- An excavator's boom bracket swings sideways on two upright pins. Four of these lugs hold the pins, one above and one below each bearing.
- Datum: pin axis, at mid-height of a bearing.
- Pin: 40 mm, standing still in the lugs.
- Bearing boss: 36 mm high, 63.5 mm across, turning between two lugs.
- The bracket's upright back plate: face 49 mm in front of the axis. Its side plates are 110 mm apart inside.
- Between the two bearings is a hose opening in the back plate; its rubber edge starts 39 mm from the datum.
- Load: 58 kN sideways at each bearing.
- Mud; 2,400 a year.

Height is what limits this lug. It must start 0.5 mm clear of the bearing boss, at 18.5 mm, and end before the hose opening's rubber at 39 mm. That leaves 20.5 mm, so I take 19.05 mm S355 plate, laser cut, which ends at 37.6 mm.

Each lug takes half of 58 kN. On a 40 mm pin that is 29,000/(40 x 19.05) = 38 MPa, low enough for a plain hole in which the pin stands still. But the pin has only 0.1 mm of play, less than the laser's taper in this plate and the pull of the welds. So the laser cuts the hole at 37 mm, and all four lugs are bored in line to the 40 mm drawn after the bracket is welded.

The nose has a 41 mm radius, 21 mm of steel round the hole. From there the sides run out to a root 102 mm wide on the back plate, for a long weld against sideways loads. On the face toward the hose opening only 1.4 mm is left before the rubber, so there the weld leaves out the middle 40 mm of the root. It stops 4 mm short of each side plate. All four lugs are the same piece.

The part in CadQuery (millimetres):

```python
"""Kingpin lug. Origin: pin axis, at the lug's mid-thickness, 28 mm above or below mid-height of the bearing."""

from math import acos, atan2, cos, hypot, sin
import cadquery as cq

P19 = 19.05
KINGPIN = 40
BRACKET_IN = 55
BRACKET_BACK = -49

t = P19
r = 41
corner = BRACKET_IN - 4

# the flanks run from the back corners tangent to the round nose
angle = atan2(BRACKET_BACK, corner) + acos(r / hypot(corner, BRACKET_BACK))
x, y = r * cos(angle), r * sin(angle)

result = (
    cq.Workplane("XY")
    .workplane(offset=-t / 2)
    .moveTo(-corner, BRACKET_BACK)
    .lineTo(corner, BRACKET_BACK)
    .lineTo(x, y)
    .threePointArc((0, r), (-x, y))
    .close()
    .moveTo(0, 0)
    .circle(KINGPIN / 2)
    .extrude(t)
)
```
